- A raised seat at the rim of a turning platter, where users clamp the cables of the unit under test.
- Platter: stainless, 290 mm radius. Two M6 taps, 8.5 mm deep, lie 265 mm from the axis, 36 mm to each side of the radius.
- Measured along that radius, the fixture holes end 229 mm from the axis; they must stay free.
- Clamp: takes a bundle up to 24 mm wide and 8 mm deep, running radially, its underside 34 mm above the platter; two M5 screws 40 mm apart.
- Loads: 500 deg/s, about 2 g outward; a 100 N pull by hand on the cable.
- Handled daily, indoors.
- 30 a year.

Users touch this piece and the platter is stainless, so 304 is milled from bar, tumbled and passivated; no coating can wear off.

The block is 22 mm wide radially, 92 mm long and 42 mm high. From 254 to 276 mm it stays between the fixture holes and the rim. The groove across the top is 24 mm wide and 8 mm deep, with an M5 thread on each side for the clamp.

The M6 screws are sunk 9 mm, so their heads lie below the top, and an M6 × 40 screw then reaches 7 mm into the platter. A 100 N pull at the top tips the block with 4.2 N m. Over half its width that is about 380 N, shared by two M6 screws.

The part in CadQuery (millimetres):

```python
"""Rim block. The origin is the middle of its underside, 265 mm from the platter's axis; x runs along the platter's radius, and z up from the platter's face."""

import cadquery as cq

BLOCK_W = 22
BLOCK_L = 92
BLOCK_H = 42
GROOVE_W = 24
GROOVE_DEEP = 8
SIDES = (1, -1)
COARSE = {5: 0.8}

BLOCK_SCREWS = [(0, s * 36) for s in SIDES]
CLAMP_SCREWS = [(0, s * 20) for s in SIDES]
CLAMP_D = 5
CLAMP_DEPTH = 12

block = (
    cq.Workplane("XY")
    .box(BLOCK_W, BLOCK_L, BLOCK_H, centered=(True, True, False))
    .edges("|Z")
    .fillet(1.5)
    .faces(">Z")
    .workplane(origin=(0, 0, BLOCK_H))
    .rect(BLOCK_W, GROOVE_W)
    .cutBlind(-GROOVE_DEEP)
    # platter screws
    .pushPoints(BLOCK_SCREWS)
    .cboreHole(6.6, 11, 9)
    # clamp screws: the thread, then the core drilled three pitches deeper
    .pushPoints(CLAMP_SCREWS)
    .hole(CLAMP_D, CLAMP_DEPTH)
    .pushPoints(CLAMP_SCREWS)
    .hole(CLAMP_D - COARSE[CLAMP_D], CLAMP_DEPTH + 3 * COARSE[CLAMP_D])
)

result = block
```
